We need the wall panel between front corner post and transformer doorway for the outer walls of two steel kiosks: left on one, right on the other. That makes 120 a year.

Distances run back from the kiosk's front. The post's face is at 60 mm and the doorway starts at 370. Floor and header are 1700 mm apart. A 2 mm partition crosses the kiosk at 360 to 362 mm, and its edge stops 60 mm inside the wall's outer face; the panel must meet it.

The panel also carries a light barrier's bracket, on its doorway side, and a door leaf of 680 x 1790 mm. The hinge axis stands 35 mm from the doorway's edge and 10 mm outside the wall. The door's seal lands 7 to 21 mm from that edge. Wind of 800 Pa puts half of 974 N on the hinges. Outdoors, IP33.

This panel is wall, door jamb and partition mount in one, so I fold it from a single sheet of 3 mm S235, laser-cut. It is 310 mm wide and 1700 high. The hinges are welded straight onto its face.

- **Post side:** a rim turned 25 mm inward lies flat against the corner post and gives the weld a face to run along.
- **Doorway side:** the sheet turns in 60 mm to form the jamb, then back behind itself as a lip about 26 mm wide. The lip covers 343 to 370 mm from the kiosk's front, so the partition's edge at 360 to 362 lands on it.
- **Seal:** the bend's outer radius is 6 mm. The face is flat from there on, and the seal at 7 to 21 mm finds an even surface.

The panel has no holes and the same section from top to bottom. Turned end for end, it fits the opposite wall, so both kiosks use one part.

The part in build123d (millimetres):

```python
"""Front skin, as it stands on the right wall. x runs back from the panel's middle, which lies 215 mm behind the kiosk's front;
y runs inward from the wall's outer face, and z up from mid-height."""

import math
from build123d import *

PLATE = 3
POST_H, POST_D = 1700, 60
SKIN_RIM = 25
BAY_Y, BAY_W = 1060, 1380  # transformer doorway
BAY_FRONT = BAY_Y - BAY_W / 2
SIDES = (-1, 1)


def strip(line, thick, radius=None):
    """The section of a folded strip about its middle line; the inside radius (or a list of them) is one thickness unless given."""
    radii = radius if isinstance(radius, list) else [radius or thick] * len(line)
    points = [Vector(p) for p in line]
    ways = [(b - a).normalized() for a, b in zip(points, points[1:])]
    edges, ends = [], []
    for side in SIDES:
        out = [Vector(-w.Y, w.X) * side * thick / 2 for w in ways]
        last = points[0] + out[0]
        ends.append((last, points[-1] + out[-1]))
        for k, corner in enumerate(points[1:-1]):
            back = (radii[k] + thick / 2) * math.tan(math.radians(ways[k].get_angle(ways[k + 1])) / 2)
            start, end = corner - ways[k] * back + out[k], corner + ways[k + 1] * back + out[k + 1]
            if (start - last).length > 1e-6:
                edges.append(Edge.make_line(last, start))
            edges.append(Edge.make_tangent_arc(start, ways[k], end))
            last = end
        edges.append(Edge.make_line(last, ends[-1][1]))
    return Face(Wire(edges + [Edge.make_line(a, b) for a, b in zip(*ends)]))


def fold(plane, line, thick, width, radius=None):
    """A folded strip whose section lies in the plane, half its width to each side."""
    extrude(plane * strip(line, thick, radius), amount=width / 2, both=True)


FRONT_SKIN = (POST_D, BAY_FRONT)  # from and to, along the kiosk
span = FRONT_SKIN
hand = 1

edge, mid = hand * (span[1] - span[0] - PLATE) / 2, PLATE / 2
with BuildPart() as part:
    fold(Plane.XY, [(-edge, SKIN_RIM), (-edge, mid), (edge, mid), (edge, POST_D - mid), (edge - hand * SKIN_RIM, POST_D - mid)], PLATE, POST_H)

result = part.part
```
